Design the outer end of a small relief valve that vents nitrogen and thawed gas from a vacuum vessel. The valve body ends in a flat face 30 mm across, tapped M22 × 1 for 9 mm. All positions are from that face. The poppet's 3.9 mm stem must be guided. It ends 2.5 mm outside the face when the valve is shut, and a shoulder on it, 6.5 mm across and 5 mm inside, must be stopped after 3 mm of lift. A coil spring, 8.5 mm outside, stands on the poppet 15 mm inside and must be held at 13 mm, where it pushes with 2.8 N. At least 50 l/min has to pass, with little back pressure against an opening pressure of 0.16 bar. A space 33 mm across and 35 mm long is free outside. 400 a year, used indoors in any position.

One web does three jobs here. Its inner face lies 2 mm inside the body's end, which holds the spring at 13 mm and stops the stem's shoulder after 3 mm. A 4 mm hole in its middle guides the stem.

The 30 mm head seats on the body's face, so the web's position comes from a turned shoulder and needs no adjusting. A 2 mm relief behind the M22 × 1 thread lets the head seat fully.

Six 3 mm vents on a 12.5 mm circle lie just outside the spring. Together they give 42 mm², so 50 l/min leaves at about 20 m/s, which costs less than 0.01 bar. A 16 mm recess in the outer face covers the stem, which stays 0.5 mm below the rim at full lift.

The part is turned from stainless steel 304, which needs no coating against moist vented gas.

The model, in build123d:

```python
"""Relief cap."""

from math import cos, radians, sin
from build123d import *

M22F = (22, 1)
RUN_OUT = 2
RELIEF_L = 31
RELIEF_D = 30
RELIEF_WALL = 29
RELIEF_GUIDE = 4
RELIEF_CAP_H = 6
RELIEF_PLUG = 7
VENT_D, VENT_PCD, VENTS, VENT_RECESS, VENT_WEB = 3, 12.5, 6, 16, RELIEF_L - RELIEF_WALL


def polar(r, angle):
    return r * cos(radians(angle)), r * sin(radians(angle))


def circle_of(pcd, n, start=0):
    return [polar(pcd / 2, start + 360 * k / n) for k in range(n)]


UP = (Align.CENTER, Align.CENTER, Align.MIN)


def barrel(z, *steps, mode=Mode.ADD):
    """Round steps upward from z, each given as (diameter, height where it ends)."""
    for d, end in steps:
        with Locations((0, 0, z)):
            Cylinder(d / 2, end - z, align=UP, mode=mode)
        z = end


def bore(z, *steps):
    barrel(z, *steps, mode=Mode.SUBTRACT)


def holes(places, z, *steps):
    with Locations(*places):
        bore(z, *steps)


def bevel(size, *rims):
    """Chamfers the round edges given as (diameter, z)."""
    rounds = edges().filter_by(GeomType.CIRCLE)
    chamfer([e for e in rounds for d, z in rims if abs(2 * e.radius - d) + abs(e.arc_center.Z - z) < 0.001], size)


with BuildPart() as p:
    barrel(-RELIEF_PLUG, (M22F[0], -RUN_OUT), (20.5, 0), (RELIEF_D, RELIEF_CAP_H))
    bore(-RELIEF_PLUG, (VENT_RECESS, -VENT_WEB), (RELIEF_GUIDE, VENT_WEB), (VENT_RECESS, RELIEF_CAP_H))
    bevel(0.7, (M22F[0], -RELIEF_PLUG), (RELIEF_D, RELIEF_CAP_H))
    holes(circle_of(VENT_PCD, VENTS), -VENT_WEB, (VENT_D, VENT_WEB))

result = p.part
```
